A weighted bar steadies the upper rotor of a flying toy: it keeps its plane while the toy tilts, and two links pass the difference on to the blades. Datum: its swing axis y, crossing the mast at the origin.

The hub is 3.2 across and ends at z 1.6. On the swing axis it has bosses 2.2 across and 4.0 from end to end, bored for 0.8 headed pins, 2.1 long and knurled to 0.9 for 1 under the head, which are to be fixed in the bar. The bar goes on from above and may swing ±15°, no further. At that limit nothing may hang lower than z -15, where another rotor's parts pass.

The links snap over 1.8 balls, 7.6 from the mast, on a line turned 50° anticlockwise from y, seen from above. The rotor runs clockwise at up to 2,900 rpm. The whole 23 g toy should also hang from this part on a 2 mm hook. Top limit: z 20. 500,000 a year.

Steadiness comes from mass far out, so most of the material goes to the ends: discs 8 across and 3.8 thick, centred 40.5 from the mast. Each weighs about 0.27 g and pulls 1.0 N at full speed, only 0.6 MPa in the 1.5 rod. At 15° their edges drop to -13.2. The bar is moulded in acetal, which suits the ball studs.

Round the hub the rod widens to a lozenge frame, 1.8 thick. Its window is 4.2 across the bosses, so the bar drops over them with 0.1 each side, but only 0.05 at their tops, where the feet of the hanging loop lean in. The pins press into 0.79 holes from outside, where their knurls hold them.

Two lugs reach 3.2 down, with faces cut to lie flat on the hub at 15°, so blows at the limit go there and not into the links.

An arch over the hub makes the hanging loop. Its opening reaches up to z 6.3, which leaves a 2 mm hook well clear of the hub's top.

The model, in CadQuery:

```python
"""Upper flybar."""

import math
import cadquery as cq

UPPER, LOWER = -1, 1  # hand of each rotor: the upper one turns clockwise from above, the lower one anticlockwise
PIN_PRESS = 0.01
PLAY = 0.1  # end float and room at a face
LEAD_IN, CHAMFER = 0.15, 0.3  # a lead-in is 0.3 long: half as wide in thin walls, at 45 degrees elsewhere
ROOT_FILLET = 0.25
TEETER_LIMIT = {UPPER: 15, LOWER: 14}
HUB_D = 3.2
PIVOT_BOSS_D, PIVOT_BOSS_Y = 2.2, 2.0
PIVOT_PIN_D = 0.8
PHASE = 50  # the flybar leads the blades
STOP_LUG_H, STOP_LUG_W, STOP_LUG_T, STOP_LAND = 3.2, 1.4, 0.9, 0.8
STUD_R, STUD_BALL, STUD_NECK, STUD_ROOT = 7.6, 1.8, 0.9, 1.5
BAR_ROD_D, BAR_WEIGHT_X = 1.5, 40.5
WEIGHT_D, WEIGHT_T, WEIGHT_EDGE = 8, 3.8, 0.5
BAR_FRAME_X, BAR_FRAME_Y, BAR_CHEEK_X, BAR_FRAME_T, BAR_WINDOW_L = 6.4, 3.3, 1.8, 1.8, 6
LOOP_H, LOOP_T, LOOP_TOP_T = 7.4, 1.6, 1.1


def ball_stud(root):
    """A ball stud along +Y."""
    ball_start = STUD_R - math.sqrt((STUD_BALL / 2) ** 2 - (STUD_NECK / 2) ** 2)
    return (
        cq.Workplane("XY")
        .moveTo(0, root)
        .lineTo(STUD_ROOT / 2, root)
        .lineTo(STUD_NECK / 2, STUD_R - 1.2)
        .lineTo(STUD_NECK / 2, ball_start)
        .threePointArc((STUD_BALL / 2, STUD_R), (0, STUD_R + STUD_BALL / 2))
        .close()
        .revolve(360, (0, 0), (0, 1))
    )


hand = UPPER

quarter = [(BAR_FRAME_X, BAR_ROD_D / 2 + 0.05), (BAR_CHEEK_X, BAR_FRAME_Y)]
half = quarter + [(-x, y) for x, y in quarter[::-1]]
window, limit = PIVOT_BOSS_Y + PLAY, math.radians(TEETER_LIMIT[hand])
land = [((HUB_D / 2 + down * math.sin(limit)) / math.cos(limit), -down) for down in (STOP_LUG_H - STOP_LAND, STOP_LUG_H)]  # lies on the hub at the limit

# the weight is a disc
weight = (
    cq.Workplane("XY")
    .moveTo(BAR_WEIGHT_X, 0)
    .cylinder(WEIGHT_T, WEIGHT_D / 2)
    .edges("%CIRCLE")
    .fillet(WEIGHT_EDGE)
)
rod = (
    cq.Workplane("YZ", origin=(BAR_FRAME_X - 1, 0, 0))
    .circle(BAR_ROD_D / 2)
    .extrude(BAR_WEIGHT_X - BAR_FRAME_X)
)
bar = (
    weight.union(rod)
    .edges(cq.selectors.NearestToPointSelector((BAR_WEIGHT_X - WEIGHT_D / 2, 0, 0)))
    .fillet(ROOT_FILLET)
    .mirror("YZ", union=True)
)

lozenge = (
    cq.Workplane("XY", origin=(0, 0, -BAR_FRAME_T / 2))
    .polyline(half + [(-x, -y) for x, y in half])
    .close()
    .extrude(BAR_FRAME_T)
    .edges("|Z")
    .filter(lambda edge: abs(edge.Center().x) < BAR_FRAME_X - 1)
    .fillet(2.5)
)
bar = bar.union(lozenge)

stud = ball_stud(window + 0.6)
for angle in (-hand * PHASE, -hand * PHASE + 180):
    bar = bar.union(stud.rotate((0, 0, 0), (0, 0, 1), angle))

bar = bar.union(cq.Workplane("XZ").circle(PIVOT_BOSS_D / 2).extrude(BAR_FRAME_Y, both=True))
bar = bar.cut(cq.Workplane("XY").box(BAR_WINDOW_L, 2 * window, 2 * BAR_FRAME_T).edges("|Z").fillet(1.4))

# stop lugs
lug = (
    cq.Workplane("XZ")
    .polyline([(land[0][0], 0), *land, (land[1][0] + STOP_LUG_T, -STOP_LUG_H), (BAR_WINDOW_L / 2 + STOP_LUG_T, 0)])
    .close()
    .extrude(STOP_LUG_W / 2, both=True)
)
bar = bar.union(lug).union(lug.mirror("YZ"))

# hanging loop over the hub
ring = (
    cq.Sketch()
    .ellipse(BAR_FRAME_Y - 0.05, LOOP_H)
    .ellipse(window - 0.02, LOOP_H - LOOP_TOP_T, mode="s")
)
loop_sides = (
    cq.Workplane("XZ", origin=(0, 2 * BAR_FRAME_Y, 0))
    .polyline([(-LOOP_T / 2, 0), (LOOP_T / 2, 0), (LOOP_TOP_T / 2, LOOP_H + 0.5), (-LOOP_TOP_T / 2, LOOP_H + 0.5)])
    .close()
    .extrude(4 * BAR_FRAME_Y)
)
loop = (
    cq.Workplane("YZ").placeSketch(ring).extrude(-LOOP_T)
    .union(cq.Workplane("YZ").placeSketch(ring).extrude(LOOP_T))
    .intersect(loop_sides)
)
bar = bar.union(loop)

# pivot pin hole, with a lead-in at each mouth
pin_r = (PIVOT_PIN_D - PIN_PRESS) / 2
pin_hole = (
    cq.Workplane("XY")
    .polyline([
        (0, -BAR_FRAME_Y),
        (pin_r + LEAD_IN, -BAR_FRAME_Y),
        (pin_r, -BAR_FRAME_Y + CHAMFER),
        (pin_r, BAR_FRAME_Y - CHAMFER),
        (pin_r + LEAD_IN, BAR_FRAME_Y),
        (0, BAR_FRAME_Y),
    ])
    .close()
    .revolve(360, (0, 0), (0, 1))
)

result = bar.cut(pin_hole)
```
